In mm, with z from the servo's underside and axes on y 0: this see-through cover closes a micro servo's gear room and holds the servo by 2.0 holes at x ±12.8, against 30 N along the shaft and drops in the post. The shell below, 19.85×8.6 at z 12.9, has 0.98 pegs at (8.95, 3.25) and (-8.95, -3.25), 1.0 screws at the other corners to z 16, and pins of 0.8 at x 1.1 to z 20.5 and 0.6 at x -3.05 to z 17.7, all scattering by 0.1. Inside turn gears of radius 2.43 at x -3.05 to z 13.55; 3.36 to z 15.65, then 1.74 to 19.1, at x 1.1; and 3.49 to z 13.65, 3.34 to 19.2 and 3.2 to 21.0 at x 5.6, under a 4.3 journal; the last has a 200° recess, centred on +x at mid-travel and 1.3 deep outside radius 2.35, for a stop at 85° each way. Yearly need: 500,000.

Six close fits would jam with 0.1 mm of scatter, so only the 0.8 mm pin locates this cover, in a 0.82 mm socket. A 1.0 mm slot aimed at that pin squares it on the far peg. The near peg gets a 1.2 mm hole, and the small pin a slot along the train.

The roof stays at 17.5 mm, and only a tower, a turret and two pips rise above it, each over what needs the height. Tower and turret have walls down to 0.6 mm, which moulded SAN fills while staying clear. It is brittle, so the 1 mm lugs have a 0.4 mm root radius. The nearer lug takes 30 x 18.4 / 25.6 = 21.6 N, or 38 MPa at the start of that radius, against 70 at break.

The tower's roof holds the journal in a 4.4 mm hole. Under it a stop 30 degrees wide runs in the 200 degree recess, which leaves 85 each way. The screws cut their thread in 0.85 mm pilots.

CAD program (CadQuery, mm):

```python
"""Top cover."""

import math
import cadquery as cq

LENGTH, WIDTH, CORNER_R = 20, 8.75, 0.25
WALL = 0.9
DRAFT, EDGE_R, INSIDE_R = 0.5, 0.2, 0.1
LEAD_IN, CATCH = 0.1, 0.3  # an edge's break, and the lead-in where a piece must find its seat unseen
SLOPE = math.tan(math.radians(DRAFT))
TOP_SEAM = 12.9
ROOF_TOP = 17.5
CEILING = ROOF_TOP - WALL
DECK_TOP = 11.8
LUG_SPAN, LUG_WIDTH, LUG_R, LUG_THICK, LUG_HOLE, LUG_PITCH = 31.6, 8.2, 3.8, 1, 2, 25.6
LUG_ROOT_R = 0.4
TOWER_D, TOWER_TOP = 8.5, 22
TOWER_CEILING = TOWER_TOP - WALL
TURRET_D, TURRET_TOP = 5, 19.8
TURRET_BORE, TURRET_CEILING = 3.8, 19.2
MAIN_PIP_D, MAIN_PIP_TOP, SMALL_PIP_D, SMALL_PIP_TOP, PIP_R = 2.3, 21.1, 1.9, 18.5, 0.5
THRUST_BOSS_D = 2.6
DIMPLE_X, DIMPLE_D, DIMPLE_DEPTH, LENS_D = -5.6, 2.6, 0.3, 4
POST_X, POST_Y, POST_R = 8.95, 3.25, 1
SCREW_CORNERS = [(POST_X, -POST_Y), (-POST_X, POST_Y)]
NEAR_PEG, FAR_PEG = (POST_X, POST_Y), (-POST_X, -POST_Y)
PEG_CORNERS = [NEAR_PEG, FAR_PEG]
POST_HOLE = 1.2
PILOT_D = 0.85
PILOT_PLAY = 0.02  # on the diameter of fits that locate an axis
PEG_HEIGHT = 1
COVER_PLAY = 0.22
TOP_PEG_D = POST_HOLE - COVER_PLAY
MESHES = [(0.15, 11, 31, 0.4), (0.15, 10, 45, 0.4), (0.25, 9, 26, 0.6), (0.25, 10, 25, 0.55), (0.3, 9, 20, 0.45)]
CENTRES = [3.15, 4.15, 4.5, 4.5, 4.5]  # one insert in the mould of the shell below forms the seats of all four axes, and holds these to 0.02
CENTRE_PLAY = 0.02  # by which each pair stands further apart than its tight mesh
PRESSURE_ANGLE = 25  # for broad roots
WHEEL_ADDENDA = [1.2, 1.25, 1.1, 1.05, 1.12]
END_PLAY, GEAR_GAP, TIP_GAP = 0.1, 0.15, 0.15


def involute(angle):
    return math.tan(angle) - angle


def wheel_shift(mesh):
    """The profile shift at which that wheel would mesh without backlash, CENTRE_PLAY nearer to its pinion."""
    module, small, large, shift = MESHES[mesh]
    alpha, mean = math.radians(PRESSURE_ANGLE), (small + large) / 2
    working = math.acos(module * mean * math.cos(alpha) / (CENTRES[mesh] - CENTRE_PLAY))
    return mean * (involute(working) - involute(alpha)) / math.tan(alpha) - shift


WHEEL_TIPS = [module * (teeth / 2 + wheel_shift(mesh) + WHEEL_ADDENDA[mesh]) for mesh, (module, _, teeth, _) in enumerate(MESHES)]
TOWER_BORE = 2 * (WHEEL_TIPS[4] + TIP_GAP)
OUTPUT_X = 5.6
MAIN_PIN_X = OUTPUT_X - CENTRES[4]
SMALL_PIN_X = MAIN_PIN_X - CENTRES[1]
MAIN_PIN_D = 0.8
SMALL_PIN_D = 0.6
PIP_SKIN = 0.45  # over each pin's socket
SMALL_PIN_PLAY = 0.06  # across its slot in the top cover
PEG_SLOT_WIDTH = TOP_PEG_D + PILOT_PLAY
PEG_SLOT_ANGLE = math.degrees(math.atan2(-FAR_PEG[1], MAIN_PIN_X - FAR_PEG[0]))  # it points at the main pin
FACE_WIDTHS = [0.8, 0.7, 0.9, 1.85, 3.4]
PAD_HEIGHT = 0.1  # of the thrust pads on which the gears stand
WHEEL_2_Z = DECK_TOP + PAD_HEIGHT
WHEEL_1_Z = WHEEL_3_Z = WHEEL_2_Z + FACE_WIDTHS[1] + GEAR_GAP
WHEEL_4_Z = WHEEL_3_Z + FACE_WIDTHS[2] + GEAR_GAP
WHEEL_5_Z = WHEEL_4_Z + FACE_WIDTHS[3] + GEAR_GAP
JOURNAL_D = 4.3
JOURNAL_PLAY = 0.1
STOP_ARC = 30
STOP_R = 2.5
STOP_HEIGHT = 1.3


def level(z, x=0):
    return cq.Workplane("XY", origin=(x, 0, z))


def room(seam, end):
    """The hollow of a case piece, from its seam to its closed end, with a post left in each corner."""
    wall_x, wall_y = LENGTH / 2 - WALL, WIDTH / 2 - WALL
    side_x, side_y = POST_X - POST_R, POST_Y - POST_R
    return (
        level(seam)
        .moveTo(wall_x, -side_y)
        .lineTo(wall_x, side_y)
        .lineTo(POST_X, side_y)
        .tangentArcPoint((side_x, POST_Y), relative=False)
        .lineTo(side_x, wall_y)
        .lineTo(-side_x, wall_y)
        .lineTo(-side_x, POST_Y)
        .tangentArcPoint((-POST_X, side_y), relative=False)
        .lineTo(-wall_x, side_y)
        .lineTo(-wall_x, -side_y)
        .lineTo(-POST_X, -side_y)
        .tangentArcPoint((-side_x, -POST_Y), relative=False)
        .lineTo(-side_x, -wall_y)
        .lineTo(side_x, -wall_y)
        .lineTo(side_x, -POST_Y)
        .tangentArcPoint((POST_X, -side_y), relative=False)
        .close()
        .offset2D(-EDGE_R)
        .offset2D(EDGE_R)
        .extrude(end - seam, taper=DRAFT)
        .faces(">Z")
        .edges()
        .fillet(INSIDE_R)
    )


def sector(inner_r, outer_r, arc, height):
    """Part of a ring about z, centred on +x and standing on z = 0."""
    return (
        cq.Workplane("XZ")
        .polyline([(inner_r, 0), (outer_r, 0), (outer_r, height), (inner_r, height)])
        .close()
        .revolve(arc, (0, 0, 0), (0, 1, 0))
        .rotate((0, 0, 0), (0, 0, 1), -arc / 2)
    )


def dish(d, depth):
    """A shallow spherical cap that hangs under z = 0."""
    sphere_r = (d * d / 4 + depth * depth) / (2 * depth)
    half = math.asin(d / 2 / sphere_r) / 2
    return (
        cq.Workplane("XZ")
        .moveTo(0, -depth)
        .lineTo(0, 0)
        .lineTo(d / 2, 0)
        .threePointArc((sphere_r * math.sin(half), sphere_r - depth - sphere_r * math.cos(half)), (0, -depth))
        .close()
        .revolve(360, (0, 0, 0), (0, 1, 0))
    )


def bore(d, depth, lead_in=LEAD_IN, slope=0):
    """The room of a hole that rises from z = 0, with a lead-in at its mouth; d holds at the mouth, and slope is its draft."""
    return (
        cq.Workplane("XZ")
        .polyline([(0, 0), (d / 2 + lead_in, 0), (d / 2, lead_in), (d / 2 - slope * (depth - lead_in), depth), (0, depth)])
        .close()
        .revolve(360, (0, 0, 0), (0, 1, 0))
    )


def slotted_bore(d, depth, across, cheeks_z=0, lead_in=LEAD_IN):
    """A bore that two flat cheeks narrow to a slot along x, from the height cheeks_z on; each cheek starts with a ramp."""
    ramp = 1.5 * LEAD_IN
    cheek = (
        cq.Workplane("YZ")
        .polyline([(across / 2, cheeks_z + ramp), (across / 2 + ramp, cheeks_z), (d, cheeks_z), (d, depth), (across / 2, depth)])
        .close()
        .extrude(d, both=True)
    )
    return bore(d, depth, lead_in).cut(cheek).cut(cheek.mirror("XZ"))


cover = (
    level(TOP_SEAM)
    .placeSketch(cq.Sketch().rect(LENGTH, WIDTH).vertices().fillet(CORNER_R))
    .extrude(ROOF_TOP - TOP_SEAM, taper=DRAFT)
    .faces(">Z")
    .edges()
    .fillet(EDGE_R)
)

# Mounting lugs, with a radius at their roots
lug_top = TOP_SEAM + LUG_THICK
lugs = (
    level(TOP_SEAM)
    .placeSketch(cq.Sketch().rect(LUG_SPAN, LUG_WIDTH).vertices().fillet(LUG_R))
    .extrude(LUG_THICK, taper=DRAFT)
)
cover = (
    cover.union(lugs)
    .edges(cq.selectors.BoxSelector((-LENGTH / 2 - 0.1, -1, lug_top - 0.1), (LENGTH / 2 + 0.1, 1, lug_top + 0.1)))
    .fillet(LUG_ROOT_R)
)
cover = (
    cover.copyWorkplane(level(lug_top))
    .pushPoints([(-LUG_PITCH / 2, 0), (LUG_PITCH / 2, 0)])
    .cskHole(LUG_HOLE, LUG_HOLE + LEAD_IN, 90)
)

# Tower over the output gear, turret over the last pinion, and a rounded pip over each gear pin
for x, d, top, edge_r in ((OUTPUT_X, TOWER_D, TOWER_TOP, EDGE_R), (MAIN_PIN_X, TURRET_D, TURRET_TOP, EDGE_R),
                          (MAIN_PIN_X, MAIN_PIP_D, MAIN_PIP_TOP, PIP_R), (SMALL_PIN_X, SMALL_PIP_D, SMALL_PIP_TOP, PIP_R)):
    boss = level(CEILING, x).circle(d / 2).extrude(top - CEILING, taper=DRAFT).faces(">Z").edges().fillet(edge_r)
    cover = cover.union(boss)

# Gear room
cover = (
    cover.cut(room(TOP_SEAM, CEILING))
    .cut(bore(TOWER_BORE + 2 * SLOPE * (CEILING - TOP_SEAM), TOWER_CEILING - TOP_SEAM, LEAD_IN / 2, SLOPE)
         .translate((OUTPUT_X, 0, TOP_SEAM)))
    .cut(bore(TURRET_BORE, TURRET_CEILING - CEILING + EDGE_R, LEAD_IN / 2, SLOPE)
         .translate((MAIN_PIN_X, 0, CEILING - EDGE_R)))
)

# The walls are hollowed beside the wheels of gears 3 and 4
for x, mesh, top in ((OUTPUT_X, 2, WHEEL_4_Z), (MAIN_PIN_X, 3, WHEEL_5_Z)):
    hollow = bore(2 * (WHEEL_TIPS[mesh] + TIP_GAP), top + END_PLAY - TOP_SEAM, LEAD_IN / 2)
    cover = cover.cut(hollow.translate((x, 0, TOP_SEAM)))

# Dimple in the roof, and the lens under it that keeps the wall even
cover = cover.union(dish(LENS_D, DIMPLE_DEPTH).translate((DIMPLE_X, 0, CEILING)))
cover = cover.cut(dish(DIMPLE_D, DIMPLE_DEPTH).translate((DIMPLE_X, 0, ROOF_TOP)))

# Thrust boss over gear 1, relieved for the wheel of gear 4
thrust_z = WHEEL_1_Z + FACE_WIDTHS[0] + END_PLAY
relief = level(thrust_z, MAIN_PIN_X).circle(WHEEL_TIPS[3] + TIP_GAP).extrude(CEILING - thrust_z)
thrust_boss = level(thrust_z, SMALL_PIN_X).circle(THRUST_BOSS_D / 2).extrude(CEILING - thrust_z).cut(relief)
cover = cover.union(thrust_boss)

# Travel stop under the tower's roof
stop = sector(STOP_R, (TOWER_D - WALL) / 2, STOP_ARC, STOP_HEIGHT)
cover = cover.union(stop.translate((OUTPUT_X, 0, TOWER_CEILING - STOP_HEIGHT)))

# Output bearing and the sockets of both gear pins. The small pin's is a slot along the train, which holds only the pin's tip
cover = (
    cover.cut(bore(JOURNAL_D + JOURNAL_PLAY, WALL, 2 * LEAD_IN).translate((OUTPUT_X, 0, TOWER_CEILING)))
    .cut(bore(MAIN_PIN_D + PILOT_PLAY, MAIN_PIP_TOP - PIP_SKIN - TURRET_CEILING, CATCH)
         .translate((MAIN_PIN_X, 0, TURRET_CEILING)))
    .cut(slotted_bore(SMALL_PIN_D + COVER_PLAY, SMALL_PIP_TOP - PIP_SKIN - thrust_z, SMALL_PIN_D + SMALL_PIN_PLAY,
                      CEILING - thrust_z, 2 * LEAD_IN)
         .translate((SMALL_PIN_X, 0, thrust_z)))
)

# A pilot hole in every post; two of them are opened out for the pegs, one round and one as a slot
for x, y in SCREW_CORNERS:
    cover = cover.cut(bore(PILOT_D, CEILING - TOP_SEAM, 1.5 * LEAD_IN).translate((x, y, TOP_SEAM)))
cover = cover.cut(level(TOP_SEAM).pushPoints(PEG_CORNERS).circle(PILOT_D / 2).extrude(CEILING - TOP_SEAM))
peg_depth = PEG_HEIGHT + 2 * END_PLAY
cover = cover.cut(bore(POST_HOLE, peg_depth).translate((*NEAR_PEG, TOP_SEAM)))
cover = cover.cut(
    slotted_bore(POST_HOLE, peg_depth, PEG_SLOT_WIDTH)
    .rotate((0, 0, 0), (0, 0, 1), PEG_SLOT_ANGLE)
    .translate((*FAR_PEG, TOP_SEAM))
)

result = cover
```
